Each fuse cover of a 690 V switch needs a clear pane, so that an electrician can read the fuse behind it.

Datum: centre of the recess floor in the cover's front; Y along the cover, Z outward.
- The recess is 24.2 × 34.2 mm with 1.1 mm corner radii, 1.5 mm deep. The pane should finish flush.
- Behind it is an opening 22 mm wide and the full 34.2 mm long, so only the long sides offer a ledge.
- At both ends, ribs 12 mm wide run inward with their inner faces at Y ±17.1. Their free edges are at Z −6.0 and may be used for holding.
- The fuse begins at Z −10.8; stay in front of Z −10.
- It goes in from the front by hand, without tools or glue.
- Flame-retardant; indoor cabinet use.
- 80,000 a year.

The pane has to be clear, flame-retardant and able to flex once, so it is moulded in PC V0. It measures 24 × 34 × 1.5 mm, which leaves 0.1 mm all round and lies flush.

Two arms, 8 mm wide and 1.2 mm thick at the root, drop from its short ends. Their barbs catch behind the ribs at Z −6.1, with 0.1 mm of play, and hold by about 0.4 mm. Passing the 17.1 mm edge bends an arm 0.45 mm: 1.5 × 1.2 × 0.45 / 6.1² gives 2% strain, which PC takes. The tips end at Z −8.3, clear of the fuse.

The barbs stand outside the pane's edge, so the front half of the mould can reach their catching faces and no slides are needed. The arms' sides lean 3° for that shut-off. The gate sits on a long edge and is trimmed flush, because the recess has no room for a stub.

The model, in CadQuery:

```python
"""Window."""

import math
import cadquery as cq

SHUT_OFF = 3  # degrees on edges where a mould's halves shut on each other
COVER_D = 43
PANEL_H = 1
PANE_W, PANE_H, PANE_T, PANE_CATCH, PANE_ARM_W = 24, 34, 1.5, 36.5, 8
PANE_Z = COVER_D + PANEL_H - PANE_T


def snap_arms(x, y, root, catch, width, t, barb, taper):
    """Two arms that hang from height root at y and -y; their barbs catch at height catch."""
    corners = [(y - t, root), (y, root), (y + 0.08, catch), (y + barb, catch), (y + barb, catch - 0.4), (y - 0.3, catch - 2.2), (y - t + 0.3, catch - 2.2)]
    arms = cq.Workplane("YZ", origin=(x, 0, 0))
    for s in (1, -1):
        arms = arms.polyline([(s * a, b) for a, b in corners]).close()
    arms = arms.extrude(width, both=True)

    # The arms narrow towards their tips
    end = catch - 3
    tip = width / 2 - (root - end) * math.tan(math.radians(taper))
    sides = (
        cq.Workplane("XZ")
        .polyline([(x - width / 2, root), (x + width / 2, root), (x + tip, end), (x - tip, end)])
        .close()
        .extrude(2 * y, both=True)
    )
    return arms.intersect(sides)


window = (
    cq.Workplane("XY")
    .rect(PANE_W, PANE_H)
    .extrude(PANE_T)
    .edges("|Z")
    .fillet(1)
    .union(snap_arms(0, PANE_H / 2, 0, PANE_CATCH - 0.1 - PANE_Z, PANE_ARM_W, 1.2, 0.55, SHUT_OFF))
)

result = window
```
